Four of these carry the load plate of a picking robot above its deck; that makes 200 a year. Each stands in a pocket of 60.4 x 20.4 mm with 3.2 mm corners, 2 mm deep, in an aluminium hatch. Taking the pocket's floor as datum, the load plate's underside is 67 mm up. The plate is stainless steel, 5 mm thick, and an M6 screw runs down from it on the post's axis into the hatch. On the way up the post passes an opening of 62 x 22 mm in a plastic cover. With 100 kg set down off centre, one post takes 850 N; hard braking adds 75 N sideways at its top. It is in plain sight, gets wiped, and is knocked by totes.

A hollow section fits this best: it fills the pocket, lets the long screw through and needs nothing but a saw cut. I choose stainless box section of 60 x 20 x 2 mm in 304. It can be welded to the load plate and polished with it, and it has no coat for totes to chip.

In the pocket it has 0.2 mm of play on each side, and 1 mm in the cover's opening. The 3 mm corners match the pocket's. The cut length is 67 mm, and all four must agree, or the plate would rock.

Strength is no issue. The section has about 297 mm², so 850 N makes 3 MPa, and 75 N at the top adds little more than 2 MPa across the thin way. The broad section earns its place by its footprint, which keeps the plate from twisting on its screws.

CAD program (CadQuery, mm):

```python
"""Tote post. Welded under the tote plate. Its foot stands in a pocket of the hatch, and one long screw runs through it."""

import cadquery as cq

HATCH_T, HATCH_POCKET = 10, 2
PLATE_Z = 303
TOTE_PLATE_Z = 378
TOTE_POST, TOTE_POST_WALL, TOTE_POST_CORNER = (60, 20), 2, 3  # box section
TOTE_POST_Z = PLATE_Z + HATCH_T - HATCH_POCKET
TOTE_POST_LENGTH = TOTE_PLATE_Z - TOTE_POST_Z

bore = (
    cq.Workplane("XY")
    .rect(*(side - 2 * TOTE_POST_WALL for side in TOTE_POST))
    .extrude(TOTE_POST_LENGTH)
    .edges("|Z")
    .fillet(TOTE_POST_CORNER - TOTE_POST_WALL)
)

post = (
    cq.Workplane("XY")
    .rect(*TOTE_POST)
    .extrude(TOTE_POST_LENGTH)
    .edges("|Z")
    .fillet(TOTE_POST_CORNER)
    .cut(bore)
)

result = post
```
